A formed ABS side cover has a rim only 4 mm thick. Behind it I need a flat face that squeezes a 3 mm foam gasket to 2 against the chassis edges.

Measure y from the robot's middle and z from the floor. The cover's rim has corners at y ±262, z 187 (radius 24); ±297, 228 (radius 40); ±278, 364 (radius 28). The gasket must meet the base plate, z 205 to 210, the lid, z 361 to 363, and the 3 mm end covers, whose knee lies at y ±295.5, z 226.5 with a radius of 6.

At the front, which is the left end of one side's cover and the right end of the other's, a tab passes through at y 238 to 250, z 356 to 359. Light boards, 12 × 48, sit at y ±277.6, z 287.5, tops leaning 8° inwards. Keep the middle open for equipment. Outdoor use; 300 a year.

A ring of 2 mm ABS sheet bonds well to the ABS cover and is routed flat, without a forming tool. It is 14 mm wide, except along the bottom, where it rises to z = 214 so that it backs the whole edge of the base plate.

The outline follows the cover but for the nose, where I use a radius of 16. The cover's own 40 would stop about 2.3 mm short of the end cover's knee and leave most of its 3 mm edge without gasket.

Cut-outs of 12.6 × 49 let the light boards through and leave a 4.7 mm strip outside them. The tab's slot, 12.6 × 3.6, gives 0.3 mm of play. I cut it at both ends, so one part fits either side of the robot.

The part in CadQuery (millimetres):

```python
"""Side flange, drawn lying flat: x is the brief's y, y is its height z above the floor, and the gasket lies on the face at z = 0."""

import math
import cadquery as cq

SHEET = 3
FOAM_SHUT = 2
LID_Z = 361
SIDE_FOOT, SIDE_NOSE, SIDE_BROW = (262, 187, 24), (297, 228, 40), (278, 364, 28)  # corners: y, z, radius
FLANGE_T, FLANGE_W, FLANGE_SILL, FLANGE_NOSE_R = 2, 14, 214, 16  # the cover's flat rim, which presses its gasket on the edges of base plate, end covers and lid
SIDE_LEAN = math.degrees(math.atan2(SIDE_NOSE[0] - SIDE_BROW[0], SIDE_BROW[1] - SIDE_NOSE[1]))
LIGHT_Z = 289
LIGHT_W = 4
LIGHT_INSET = 7
LIGHT_Y = SIDE_NOSE[0] - (LIGHT_Z - SIDE_NOSE[1]) * math.tan(math.radians(SIDE_LEAN))
LIGHT_PLACES = [
    cq.Location(cq.Vector(LIGHT_Y, LIGHT_Z, 0), cq.Vector(0, 0, 1), SIDE_LEAN),
    cq.Location(cq.Vector(-LIGHT_Y, LIGHT_Z, 0), cq.Vector(0, 0, 1), 180 - SIDE_LEAN),
]
LIGHT_BOARD = (12, 48)
END_LIP = 238
END_TOP = LID_Z - FOAM_SHUT  # the lip lies under the lid, which sheds its water over it
END_TAB, END_TAB_PLAY = 12, 0.3  # a tab at each end of the front cover's lip stands in a slot of the side cover's flange


def inset(points, by):
    """A counter-clockwise polygon with each side moved inwards."""
    corners, moved = [cq.Vector(*p[:2]) for p in points], []
    for before, here, after in zip([corners[-1], *corners], corners, [*corners[1:], corners[0]]):
        a, b = (cq.Vector(-v.y, v.x).normalized() for v in (here - before, after - here))
        moved.append((here + (a + b) * (by / (1 + a.dot(b)))).toTuple()[:2])
    return moved


def rounded(points, radii):
    """A polygonal plate with one radius for each corner."""
    plate = cq.Workplane("XY").polyline(points).close().extrude(FLANGE_T)
    for (x, y), radius in zip(points, radii):
        plate = plate.edges(cq.selectors.NearestToPointSelector((x, y, FLANGE_T / 2))).fillet(radius)
    return plate


SIDE_OUTLINE = [SIDE_FOOT, SIDE_NOSE, SIDE_BROW, *[(-y, z, r) for y, z, r in (SIDE_BROW, SIDE_NOSE, SIDE_FOOT)]]


def side_rim(by):
    """The flat ring behind a side cover, with room for the lights and slots for the front cover's tab, on whichever side it stands."""
    wide, long = LIGHT_BOARD
    rim = rounded(inset(SIDE_OUTLINE, by), [(FLANGE_NOSE_R if z == SIDE_NOSE[1] else r) - by for _, z, r in SIDE_OUTLINE])
    above_sill = (
        cq.Workplane("XY")
        .box(2 * SIDE_NOSE[0], SIDE_BROW[1] - FLANGE_SILL, FLANGE_T, centered=(True, False, False))
        .translate((0, FLANGE_SILL, 0))
    )
    opening = rounded(inset(SIDE_OUTLINE, FLANGE_W), [r - FLANGE_W for _, _, r in SIDE_OUTLINE])
    rim = rim.cut(opening.intersect(above_sill))
    for place in LIGHT_PLACES:
        rim = rim.cut(
            cq.Workplane(cq.Plane(place))
            .center(LIGHT_W / 2 - LIGHT_INSET - wide / 2, 0)
            .rect(wide + 0.6, long + 1)
            .extrude(FLANGE_T)
        )
    slots = (
        cq.Workplane("XY")
        .pushPoints([(s * (END_LIP + END_TAB / 2), END_TOP - SHEET / 2) for s in (-1, 1)])
        .rect(END_TAB + 2 * END_TAB_PLAY, SHEET + 2 * END_TAB_PLAY)
        .extrude(FLANGE_T)
    )
    return rim.cut(slots)


result = side_rim(0)
```
